Needed: a piece that closes the bearings of a tilting camera drum from below and gives the drum its friction, inside a desk stand.

Origin: middle of the tilt axis, x along it, y forward, z up.
- Drum: radius 10 mm, 13 mm wide, with 3.2 mm pins reaching x = ±8.4. It tilts 26° in all.
- Two cheeks of the housing hold the pins' upper halves. They end at z = 0, from x = ±6.9 to ±8.5.
- Two screw bosses, 4.2 mm across, end at z = 0 at x = ±11.3, y = −8.9. They take 2 x 6 mm tapping screws from below.
- A foam pad, 11 x 6 x 3 mm, must press on the drum's underside, squeezed by 1 mm.
- A motor lies below z = −16.5.

Volume: 100,000 a year.

The pad fixes the depth: 10 mm of drum plus 3 mm of foam less 1 mm of squeeze puts the floor 12 mm below the axis. With a 1.6 mm floor the piece ends at −13.6 mm, 2.9 mm above the motor.

From there it is a channel. Its two walls stand under the housing's cheeks and have the same 1.6 mm thickness. Half-round seats of 3.4 mm in their top edges complete the bearings of the 3.2 mm pins, with 0.2 mm of play. The drum turns between the walls.

Ears 1.6 mm thick reach out to the two bosses, so 4.4 mm of each screw bite. The screws lie behind the tilt axis, and the walls taper from there down to the short floor, which saves plastic where nothing bears.

All features open upward or run straight through, so ABS in a mould without slides makes it, parted at the top face.

CAD program (CadQuery, mm):

```python
"""Pod keeper. Closes the pod's bearings from below and carries the friction pad."""

import cadquery as cq

WALL = 2
CLEAR_D = 2.4
POD_R = 10
PIN_D, PIN_END, CHEEK_X, CHEEK_T = 3.2, 8.4, 6.9, 1.6
KEEPER_SCREWS = [(s * 11.3, -8.9) for s in (1, -1)]
FRICTION_T = 3
FRICTION_SQUEEZE = 1
KEEPER_FLOOR = FRICTION_SQUEEZE - POD_R - FRICTION_T
KEEPER_SIDE = [(-11.5, 0), (-11.4, -WALL), (-4.5, KEEPER_FLOOR - CHEEK_T), (3.8, KEEPER_FLOOR - CHEEK_T), (4.6, 0)]

floor, low, outer = KEEPER_FLOOR, KEEPER_FLOOR - CHEEK_T, CHEEK_X + CHEEK_T
side = cq.Workplane("YZ").polyline(KEEPER_SIDE).close().extrude(15, both=True)
ears = (
    cq.Workplane("XY")
    .pushPoints(KEEPER_SCREWS)
    .circle(2.6)
    .extrude(-1.6)
    .union(
        cq.Workplane("XY")
        .pushPoints([(x - 1.9 * x / abs(x), y) for x, y in KEEPER_SCREWS])
        .rect(3.8, 5)
        .extrude(-1.6)
    )
    .cut(cq.Workplane("XY").pushPoints(KEEPER_SCREWS).circle(CLEAR_D / 2).extrude(-1.6))
)
pin = cq.Workplane("YZ").circle(PIN_D / 2 + 0.1).extrude(PIN_END + 1, both=True)

keeper = (
    cq.Workplane("XZ")
    .polyline([(-outer, 0), (-outer + 0.2, low), (outer - 0.2, low), (outer, 0), (CHEEK_X, 0), (CHEEK_X - 0.2, floor),
               (0.2 - CHEEK_X, floor), (-CHEEK_X, 0)])
    .close()
    .extrude(15, both=True)
    .intersect(side)
    .union(ears)
    .cut(pin)
)

result = keeper
```
